Housing of a hydraulic door closer, 50,000 a year. Datum: crossing of piston and spindle axes; x along the piston, y to the door, z up, in mm.
- Piston 28.57 across, x −22 to 55.5 at rest; moves 28 toward −x.
- Two spindle nuts: M26×1, spigots 24.99, seated at z ±24.
- Spring tube: M35×1.5, ending at x −56.5, O-ring at −73.5 to −70.5. End plug: M30×1, seated at x 75.
- Needle valves from the front: M5×0.5, 8 mm sealed heads, 2.5 ports. Backcheck at x −54, z 12.5; sweep −17 and latch 38.5, z −12.5.
- Backcheck links spring chamber to spindle space, bypassed by an open port at x −37. Sweep and latch are fed from the end chamber at x 59.
- Oil filling port.
- Door face y 22; four No. 12 or M5 screws.
- Cover, 50.8 × 56.9 inside: two M3 screws at x ±66.5, y 16, from below; the same holes above, for a door of the other hand.
- 90 bar.

Cast iron suits a bare steel piston: it hones well and grows with heat nearly as steel does. I sand cast it round a core and mill six sides to 150 long and 48 high, with 1.2 mm pads for the cover screws. As-cast waists narrow it to 41 beside the spindle.

The bore is honed to 28.6, which leaves the piston 0.03 of play. The cross bore, 25, goes right through, so both spigots centre in one hole.

Two galleries serve the valves: 4.8 × 67 above the axis and 6.5 × 90 below. Each is a single drilling from an end face, under 14 diameters deep, with a stepped mouth for a pressed ball. The filling port doubles as the upper gallery's way into the spindle space.

The door screws pass above and below the bore, where they leave 3.9 of iron in all, 1.8 of it next to the bore: 9 × 28.6 / (2 × 3.9) = 33 MPa at 90 bar. Every seal bore starts with a 30 degree cone, to spare the O-rings.

CAD program (FreeCAD, mm):

```python
"""Body."""

import FreeCAD as App
import Part
from FreeCAD import Vector
from math import atan2, copysign, degrees, radians, tan

AXIS_Y = -22
FIXING_D, FIXING_HEAD = 5.8, 11.5  # for No. 12 (ASME B18.6.3) or M5 pan head screws into the door
COVER_SCREW = 3
COVER_SCREWS = 133
COVER_SCREW_Y = -6
COVER_TAP_L = 7.5
BODY_L, BODY_H, BODY_FRONT, FRONT_W, SLOPE_Y = 150, 48, 31.5, 34, 20.5
WAIST_X, WAIST_L, WAIST_H, PAD_H, PAD_W, CAST_STOCK, CAST_DRAFT = 26, 22, 41, 1.2, 10, 2, 1.5
BORE, FIXING_X, FIXING_Z, FIXING_SEAT = 28.6, (-44, 51), 38, 24
TUBE_MOUTH, PLUG_MOUTH, NUT_MOUTH = (35, 1.5, 5, 16, 18.5), (30, 1, 4.5, 13, 14.5), (26, 1, 3.5, 8, BODY_H / 2)
SEAL_PLAY = 0.4  # a seal bore is so much wider than its thread
LEAD_IN = 0.6
LEAD_ANGLE = 30
PORT_Z, PORT_D, PORT_L = 12.5, 2.5, 26.5
VALVES = {"backcheck": (-54, PORT_Z), "sweep": (-17, -PORT_Z), "latch": (38.5, -PORT_Z)}
PORTS = {"free": (-37, PORT_Z), "inlet": (59, -PORT_Z)}
FILL = (-7, PORT_Z)
FILL_THREAD = 8
FILL_PITCH = 1
FILL_TAP_L = 11
PASSAGE_BALL, PASSAGE_D, GALLERY_BALL, GALLERY_D, BALL_TIGHT, BALL_SEAT_L = 5, 4.8, 7, 6.5, 0.03, 5
GALLERIES = [(-1, -18, PORT_Z, FILL[0] - 1, PASSAGE_BALL, PASSAGE_D), (1, -17, 1 - PORT_Z, VALVES["sweep"][0] + 2, GALLERY_BALL, GALLERY_D)]
VALVE_BORE, VALVE_BORE_L, VALVE_THREAD, VALVE_PITCH, VALVE_TAP_L, VALVE_ROOM_L = 8, 8.7, 5, 0.5, 15, 18
VALVE_MOUTH, VALVE_MOUTH_L, CIRCLIP_GROOVE, CIRCLIP_SLOT = 9, 2.3, 9.4, 0.9  # for a bore circlip DIN 472 9 x 0.8
CIRCLIP_T = 0.8
STEM_L = 18.5
NEEDLE_D = 2.7
NEEDLE_TIP = 2.1
NEEDLE_L = 5
VALVE_TURNS = 3
POINT = tan(radians(31)) / 2  # length of a drill's point, in diameters
SEAT_DEPTH = VALVE_ROOM_L + POINT * (VALVE_THREAD - VALVE_PITCH - PORT_D)
STEM_SUNK = SEAT_DEPTH - STEM_L + NEEDLE_L * (PORT_D - NEEDLE_TIP) / (NEEDLE_D - NEEDLE_TIP)  # when shut
CIRCLIP_IN = STEM_SUNK - VALVE_TURNS * VALVE_PITCH - CIRCLIP_T  # it stops the stem with the O-ring still in its bore


def revolved(profile):
    """A solid of revolution from (diameter, place along the axis) corners."""
    points = [Vector(d / 2, 0, z) for d, z in profile]
    return Part.Face(Part.makePolygon([*points, points[0]])).revolve(Vector(0, 0, 0), Vector(0, 0, 1), 360)


def drill(at, along, *steps, point=True):
    """A stepped hole of (diameter, depth) steps, or cones that narrow to a third size; the last one ends in a drill's point, or flat."""
    profile, top = [(0, 0)], 0
    for d, depth, *narrow in steps:
        profile += [corner for corner in ((d, top), (min([d, *narrow]), depth)) if corner != profile[-1]]
        top = depth
    hole = revolved([*profile, (0, top + point * POINT * steps[-1][0])])
    hole.Placement = App.Placement(Vector(*at), App.Rotation(Vector(0, 0, 1), Vector(*along)))
    return hole


def lead_in(d, top=0, wide=LEAD_IN):
    return d + 2 * wide, top + wide / tan(radians(LEAD_ANGLE)), d


def mouth(thread, pitch, seal_l, tap_l, drill_l):
    return [lead_in(thread + SEAL_PLAY), (thread + SEAL_PLAY, seal_l), (thread, tap_l)] + [(thread - pitch, drill_l)] * (drill_l > tap_l)


def drafted(corners, radius, height):
    """A prism on counterclockwise corners, rounded at its foot to the radius, that narrows upwards by the draft."""
    up = Vector(0, 0, 1)
    narrow = height * tan(radians(CAST_DRAFT))
    slants, sides = [], []
    for i, corner in enumerate(corners):
        come = (corner - corners[i - 1]).normalize()
        go = (corners[(i + 1) % len(corners)] - corner).normalize()
        turn = atan2(come.cross(go).z, come.dot(go))
        trim = radius * tan(abs(turn) / 2)
        start, end = corner - come * trim, corner + go * trim
        centre = start + up.cross(come) * copysign(radius, turn)
        first = (start, start + up.cross(come) * narrow + up * height)
        last = (end, end + up.cross(go) * narrow + up * height)
        sides.append(Part.makeLine(*first).revolve(centre, Vector(0, 0, turn), degrees(abs(turn))))
        slants += [first, last]
    for (a, b), (c, d) in zip(slants[1::2], slants[2::2] + slants[:1]):
        sides.append(Part.Face(Part.makePolygon([a, c, d, b, a])))
    ends = []
    for z in (0, height):
        rim = [edge for side in sides for edge in side.Edges if abs(edge.CenterOfMass.z - z) < 0.01]
        ends.append(Part.Face(Part.Wire(Part.sortEdges(rim)[0])))
    return Part.makeSolid(Part.Shell(sides + ends))


def body_casting():
    """The iron as it leaves the sand, without its core: parted at the bore's axis, with stock on all six sides."""
    back, front, side = CAST_STOCK - AXIS_Y, BODY_FRONT + CAST_STOCK, BODY_H / 2 + PAD_H + CAST_STOCK
    waist = side - WAIST_H / 2
    slope = waist / tan(radians(55))
    end = (BODY_L + 2 * CAST_STOCK + 1) / 2
    plan = [Vector(-end, -side, 0)]
    for x in (-WAIST_X, WAIST_X):
        plan += [
            Vector(x - WAIST_L / 2, -side, 0),
            Vector(x - WAIST_L / 2 + slope, -WAIST_H / 2, 0),
            Vector(x + WAIST_L / 2 - slope, -WAIST_H / 2, 0),
            Vector(x + WAIST_L / 2, -side, 0),
        ]
    plan.append(Vector(end, -side, 0))
    plan += [Vector(-p.x, -p.y, 0) for p in plan]
    casting = drafted(plan, 4, front)
    casting = casting.fuse(casting.mirror(Vector(0, 0, 0), Vector(0, 0, 1)))
    half = [(FRONT_W / 2, front), (side, SLOPE_Y), (side, -back)]
    outline = [Vector(-BODY_L, x, y) for x, y in [*half, *[(-x, y) for x, y in reversed(half)], half[0]]]
    section = Part.Face(Part.makePolygon(outline)).extrude(Vector(2 * BODY_L, 0, 0))
    front_edges = [edge for edge in section.Edges if edge.Length > BODY_L and edge.CenterOfMass.z > front - 0.01]
    section = section.makeFillet(3, front_edges)
    return casting.common(section).rotated(Vector(0, 0, 0), Vector(1, 0, 0), 90)


front, into = -BODY_FRONT, (0, 1, 0)
# all round, with pads for the cover
milled = Part.makeBox(BODY_L, BODY_FRONT - AXIS_Y, BODY_H, Vector(-BODY_L / 2, front, -BODY_H / 2))
for x in (-BODY_L / 2, WAIST_X):
    pad = Part.makeBox(BODY_L / 2 - WAIST_X, PAD_W, BODY_H + 2 * PAD_H, Vector(x, -AXIS_Y - PAD_W, -BODY_H / 2 - PAD_H))
    milled = milled.fuse(pad)
milled = milled.removeSplitter()

body = body_casting().common(milled)
body = body.cut(Part.makeCylinder(BORE / 2, BODY_L, Vector(-BODY_L / 2, 0, 0), Vector(1, 0, 0)))
body = body.cut(drill((-BODY_L / 2, 0, 0), (1, 0, 0), *mouth(*TUBE_MOUTH), point=False))
body = body.cut(drill((BODY_L / 2, 0, 0), (-1, 0, 0), *mouth(*PLUG_MOUTH), point=False))
for side in (1, -1):
    body = body.cut(drill((0, 0, side * BODY_H / 2), (0, 0, -side), *mouth(*NUT_MOUTH), point=False))
    for x in (-COVER_SCREWS / 2, COVER_SCREWS / 2):
        body = body.cut(drill((x, COVER_SCREW_Y - AXIS_Y, side * (BODY_H / 2 + PAD_H)), (0, 0, -side), (COVER_SCREW, COVER_TAP_L), (COVER_SCREW - 0.5, COVER_TAP_L + 1.5)))
    for x in FIXING_X:
        body = body.cut(drill((x, front, side * FIXING_Z / 2), into, (FIXING_HEAD, BODY_FRONT - FIXING_SEAT), (FIXING_D, BODY_FRONT - AXIS_Y)))
for end, y, z, last, ball, d in GALLERIES:
    body = body.cut(drill((end * BODY_L / 2, y, z), (-end, 0, 0), (ball - BALL_TIGHT, BALL_SEAT_L), (d, BODY_L / 2 - end * last)))
for x, z in PORTS.values():
    body = body.cut(drill((x, front, z), into, (PASSAGE_BALL - BALL_TIGHT, BALL_SEAT_L), (PASSAGE_D, BALL_SEAT_L + 1)))
body = body.cut(drill((FILL[0], front, FILL[1]), into, (FILL_THREAD, FILL_TAP_L), (FILL_THREAD - FILL_PITCH, FILL_TAP_L + 1.5)))
for x, z in VALVES.values():
    body = body.cut(
        drill((x, front, z), into, (VALVE_MOUTH, CIRCLIP_IN), (CIRCLIP_GROOVE, CIRCLIP_IN + CIRCLIP_SLOT), (VALVE_MOUTH, VALVE_MOUTH_L),
              lead_in(VALVE_BORE, VALVE_MOUTH_L, (VALVE_MOUTH - VALVE_BORE) / 2), (VALVE_BORE, VALVE_BORE_L), (VALVE_THREAD, VALVE_TAP_L), (VALVE_THREAD - VALVE_PITCH, VALVE_ROOM_L))
    )
for x, z in [*VALVES.values(), *PORTS.values(), FILL]:
    body = body.cut(drill((x, front, z), into, (PORT_D, PORT_L)))

result = body.removeSplitter()
Part.show(result)
```
